A robot's squeegee sucks up water between two rubber blades. This is the front one. It must let water in, yet keep the suction.

- It is held against the front edge of an aluminium body, 12 mm thick, whose top is 38 mm above the floor. The edge is an arc of 474 mm radius, hollow towards the front, over 49° each side of the middle. It then runs straight for 8 mm, bends 22° towards the rear, and runs straight again for about 50 mm to each tip. The blade must reach 10 mm further to meet the rear one.
- A steel band, 12 mm high, clamps the blade with eight M4 screws, 32 mm above the floor, at 7.8, 20, 32 and 44° each side. The band ends at 46°.
- The working edge should lie over on the floor by about 3 mm, and be set lower as it wears.
- Cleaners change it on site, and should not have to take out the screws.
- Floors are wet with detergent, without oil.
- 120 a year, plus spares.

Straight strip is enough here: 3 mm natural rubber bends round the body's edge wherever the band draws it in, so no mould is needed. The blade is cut flat by laser, about 945 mm long and 38 mm high. Natural rubber is supple and wears well on wet floors, and no oil is expected.

Eight notches in the lower edge, 6 mm wide and 8 mm high, let the water through. Between them the edge stays on the floor and holds the suction. They stand at 6, 18, 30 and 42° each side, so water enters along the whole arc.

The screw slots are 4.5 mm wide and open at the top. With the screws loosened, the blade slides down to lay its edge over by 3 mm, and later further as it wears. A worn blade drops out below, and the screws stay in the body.

The ends need a longer band. One that ends at 46° leaves the last 90 mm on each side unclamped: the rubber runs on straight where the body's edge bends away, its tip stands off by some 23 mm, and the suction is lost. So the band's designer is asked to carry it round the bend to the body's end, with one more M4 screw on each side, 20 mm past the bend, and the body's designer to add a tapped hole for each. The blade has an open slot for both.

Each end reaches 11 mm past the body. The rear blade is met at 10 mm, and the last millimetre presses the end's corner on it by about 0.5 mm. Ends 4 mm shorter would leave a gap of 2 mm on each side.

The model, in FreeCAD:

```python
"""Front blade."""

from math import cos, radians, sin, tan

import FreeCAD as App
import Part
from FreeCAD import Vector

SKIN = 1.5
CLEAR = {3: 3.4, 4: 4.5, 5: 5.5, 6: 6.6, 8: 9}
FRONT_BLADE_R, FRONT_BLADE_Y, FRONT_BLADE_ANGLE, FRONT_BLADE_TIP = 472.5, -80, 49, (416.1, 196.7)  # the tips are drawn free: they press on the rear blade
BLADE_T = 3
BLADE_H = 38
SQUEEGEE_T = 12
SQUEEGEE_Z = BLADE_H - SQUEEGEE_T
BAND_SCREW_Z = SQUEEGEE_Z + SQUEEGEE_T / 2
BAND_ANGLES = (7.8, 20, 32, 44)
END_SCREW = 20  # from the bend to the last screw on each side
NOTCH_ANGLES = (-42, -30, -18, -6, 6, 18, 30, 42)  # let water under the front blade
SIDES = (-1, 1)
UP = Vector(0, 0, 1)


def sine(angle):
    return sin(radians(angle))


def cosine(angle):
    return cos(radians(angle))


def astern(radius, angle, centre=0):
    """A point at that angle from straight astern, round a centre on the centre line."""
    return radius * sine(angle), centre + radius * cosine(angle)


def blend(before, corner, after, radius, side=0):
    """Start, middle and end of the arc that rounds a corner, shifted to the left by side."""
    a, p, b = (Vector(*c[:2]) for c in (before, corner, after))
    u, v = (p - a).normalize(), (b - p).normalize()
    half = u.getAngle(v) / 2

    def left(w):
        return Vector(-w.y, w.x, 0).normalize() * side

    return (
        p - u * (radius * tan(half)) + left(u),
        p + (v - u).normalize() * (radius * (1 / cos(half) - 1)) + left(u + v),
        p + v * (radius * tan(half)) + left(v),
    )


def closed_face(runs):
    """The face inside points and three-point arcs, joined by straights."""
    edges = []
    for a, b in zip(runs, runs[1:] + runs[:1]):
        if len(a) == 3:
            edges.append(Part.Arc(*a).toShape())
        edges.append(Part.LineSegment(a[-1], b[0]).toShape())
    return Part.Face(Part.Wire(edges))


def folded(t, *corners):
    """The section of bent sheet about its mid line; the third number is a corner's mid radius."""
    runs = []
    for line in (corners, corners[::-1]):
        for k, c in enumerate(line):
            if 0 < k < len(line) - 1:
                runs.append(blend(line[k - 1], c, line[k + 1], c[2], -t / 2))
            else:
                way = (Vector(*line[max(k, 1)][:2]) - Vector(*line[max(k, 1) - 1][:2])).normalize()
                runs.append([Vector(*c[:2]) + Vector(way.y, -way.x, 0) * (t / 2)])
    return closed_face(runs)


def front_blade_line():
    x, y = astern(FRONT_BLADE_R, FRONT_BLADE_ANGLE, FRONT_BLADE_Y)
    kink = (x + 8 * cosine(FRONT_BLADE_ANGLE), y - 8 * sine(FRONT_BLADE_ANGLE))
    apex = (0, FRONT_BLADE_Y + FRONT_BLADE_R / cosine(FRONT_BLADE_ANGLE), FRONT_BLADE_R)
    return (-FRONT_BLADE_TIP[0], FRONT_BLADE_TIP[1]), (-kink[0], kink[1], 14), apex, (*kink, 14), FRONT_BLADE_TIP


def band_screws():
    """The place of each screw along the arc, and its direction to the front."""
    screws = []
    for s in SIDES:
        for a in BAND_ANGLES:
            x, y = astern(FRONT_BLADE_R - BLADE_T / 2 - SKIN, s * a, FRONT_BLADE_Y)
            screws.append((Vector(x, y, BAND_SCREW_Z), Vector(-sine(s * a), -cosine(s * a), 0)))
    return screws


def end_screws():
    """The places of the two screws past the bends, with their directions to the front."""
    kink, tip = (Vector(*c[:2]) for c in front_blade_line()[3:])
    way = (tip - kink).normalize()
    front = Vector(way.y, -way.x, 0)
    spot = kink + way * END_SCREW + front * (BLADE_T / 2 + SKIN)
    return [(Vector(s * spot.x, spot.y, BAND_SCREW_Z), Vector(s * front.x, front.y, 0)) for s in SIDES]


FRONT_BAND_SCREWS = band_screws() + end_screws()


def blade_slots(screws):
    """Open slots: a blade is set 3 lower than drawn, so that its edge lays over on the floor, and lower again as it wears; drawn straight"""
    slots = []
    radius = CLEAR[4] / 2
    for spot, front in screws:
        side = front.cross(UP) * radius
        a, b = spot - side, spot + side
        bottom = Part.Arc(a, spot - UP * radius, b).toShape()
        rest = Part.makePolygon([b, b + UP * 10, a + UP * 10, a])
        slots.append(Part.Face(Part.Wire([bottom] + rest.Edges)).extrude(front * -6))
    return slots


blade = folded(BLADE_T, *front_blade_line()).extrude(UP * BLADE_H)
blade = blade.cut(blade_slots(FRONT_BAND_SCREWS))

notch = Part.makeBox(6, 8, 16, Vector(-3, FRONT_BLADE_Y + FRONT_BLADE_R - 4, -8))
blade = blade.cut([notch.rotated(Vector(0, FRONT_BLADE_Y, 0), UP, -a) for a in NOTCH_ANGLES])

result = blade
Part.show(result)
```
